Each steered wheel of a robot has a steering motor on a small plate, hung under a larger plate. Two of these parts hold the plates apart and in line, so that pinion and gear keep their centre distance.

- The plates' facing surfaces are 28 mm apart.
- Each plate has a round seat 2 mm deep for the part, bored to suit its diameter with 0.04 mm of play.
- An M8 screw runs through the part from plate to plate and clamps with about 16 kN.
- The tips of the pinion's teeth pass 12.5 mm from the part's axis.
- The teeth push with up to 2 kN.
- It works close to a wet floor.
- 1,200 are needed a year.

Length follows from the gap and the two seats: 28 + 2 + 2 = 32 mm. The diameter is a choice. The pinion allows a radius below 12.5 mm, and I take 20 mm across, which leaves 2.5 mm to the teeth and a broad foot for the screw's clamping force.

The bore is 9 mm, clear of the M8 screw, because the outside does the locating. After the chamfers each end bears on a ring from 9 to 19 mm, 220 mm², so 16 kN presses with 73 MPa. That is mild for steel.

Both outer edges have a 0.5 mm chamfer, which leads the part into its seat and keeps it off the seat's corner. At 1,200 a year it is a job for bar stock on a lathe, so I choose free-cutting steel, zinc-plated against the wet. Both ends are alike, and it can't go in the wrong way round.

The model, in OpenSCAD:

```openscad
// Pillar.

$fn = 96;

PILLAR_D = 20;
PILLAR_H = 32;
BORE_D = 9;
CHAMFER = 0.5;

// A body of revolution about z from (diameter, z) points.
module turned(points) {
    rotate_extrude()
        polygon([for (p = points) [p[0] / 2, p[1]]]);
}

module pillar() {
    turned([
        [BORE_D, 0],
        [PILLAR_D - 2 * CHAMFER, 0],
        [PILLAR_D, CHAMFER],
        [PILLAR_D, PILLAR_H - CHAMFER],
        [PILLAR_D - 2 * CHAMFER, PILLAR_H],
        [BORE_D, PILLAR_H]
    ]);
}

pillar();
```
